The work light of a desktop printer gets its own switch, high on the right side of the column. Design the housing. Datum: middle of the column's right face across its width, 45 below the column's top; x out from it, y back, z up.

- The column is 20 deep (y ±10). A vertical slot along y = 0 takes M4 nuts.
- The switch is a snap-in rocker for a 19.2 × 12.9 hole. Its frame is 21 × 15, its body goes 11 behind the panel and its tags 17.
- A user stands in front and reaches in from above and from the right.
- The handle above begins at z = 33. Below it 80 mm are free, with 50 mm outward at the top and 30 mm at the bottom.
- Two thin leads come from behind the column.
- 24 V at 0.1 A; a finger's push is the only load. 400 a year.

Reaching from above and from the right suggests a switch face at 45°, so the box is a wedge on the column with the rocker on its upper slope. The slope is 35 mm long for the 21 mm frame, and its wall is 2 mm. The wedge stands 37 mm out, which leaves room behind the tags for the leads to turn.

It is as deep as the column, 20 mm, with 2 mm side walls; the 16 mm inside passes the 12.9 mm body. The column closes the open back. That open side is also the one it prints on, in PETG.

Two M4 screws into slot nuts hold it, one above the hollow at z = 25.5 and one below at z = −36. Their heads sit on 3 mm of material, both in counterbores. The top ends at z = 31, under the handle. A notch in the rear wall, 16 mm high, lets the leads in.

The part in build123d (millimetres):

```python
"""Switch box."""

from functools import cache
from build123d import *

RIGHT = (1, 0, 0)
BACK = (0, 1, 0)
UP = (0, 0, 1)
CUT = Mode.SUBTRACT
CLEAR = {2: 2.1, 2.2: 2.4, 2.5: 2.9, 3: 3.4, 4: 4.5, 5: 5.5}  # clearance holes; M2.5 to M5 from ISO 273, medium
ROCKER_HOLE = (19.2, 12.9)
SWITCH_BOX_SCREWS = (25.5, -36)
LIGHT_SWITCH = (25, 7)


def across(axis, at):
    """The sketch plane square to an axis: (y, z) on X, (x, z) on Y, (x, y) on Z."""
    return {"X": Plane.YZ.offset(at), "Y": Plane.XZ.offset(-at), "Z": Plane.XY.offset(at)}[axis]


def block(x, y, z, mode=Mode.ADD):
    """A box between limits."""
    with Locations((sum(x) / 2, sum(y) / 2, sum(z) / 2)):
        Box(abs(x[1] - x[0]), abs(y[1] - y[0]), abs(z[1] - z[0]), mode=mode)


def prism(axis, span, corners, r=0, mode=Mode.ADD):
    """A polygon, its corners rounded by r, extruded over a span of the axis."""
    with BuildSketch(across(axis, span[0])) as outline:
        Polygon(*corners, align=None)
        if r:
            fillet(outline.vertices(), r)
    extrude(outline.sketch, span[1] - span[0], dir={"X": RIGHT, "Y": BACK, "Z": UP}[axis], mode=mode)


def rounds(axis, span, spots, d, mode=Mode.ADD):
    """Round bosses or holes over a span of the axis."""
    with BuildSketch(across(axis, span[0])) as circles:
        with Locations(*spots):
            Circle(d / 2)
    extrude(circles.sketch, span[1] - span[0], dir={"X": RIGHT, "Y": BACK, "Z": UP}[axis], mode=mode)


def holes(axis, span, spots, d):
    rounds(axis, span, spots, d, CUT)


LIGHT_SWITCH_AT = Plane((LIGHT_SWITCH[0], 0, LIGHT_SWITCH[1]), x_dir=(1, 0, -1), z_dir=(1, 0, 1))


@cache
def make_switch_box():
    """About the slot in the column's right face."""
    with BuildPart() as box:
        prism("Y", (-10, 10), [(0, 31), (11, 31), (12, 20), (37, -5), (11, -31), (5, -31), (5, -42), (0, -42)])
        prism("Y", (-8, 8), [(0, 18.5), (10.7, 18.5), (34.2, -5), (10.2, -29), (0, -29)], mode=CUT)
        with BuildSketch(LIGHT_SWITCH_AT):
            Rectangle(*ROCKER_HOLE)
        extrude(amount=-3, mode=CUT)
        spots = [(0, z) for z in SWITCH_BOX_SCREWS]
        holes("X", (0, 12), spots, CLEAR[4])
        holes("X", (3, 12.5), spots, 8.2)
        block((0, 8), (8, 10), (-4, 12), CUT)  # for the leads
    return box.part


result = make_switch_box()
```
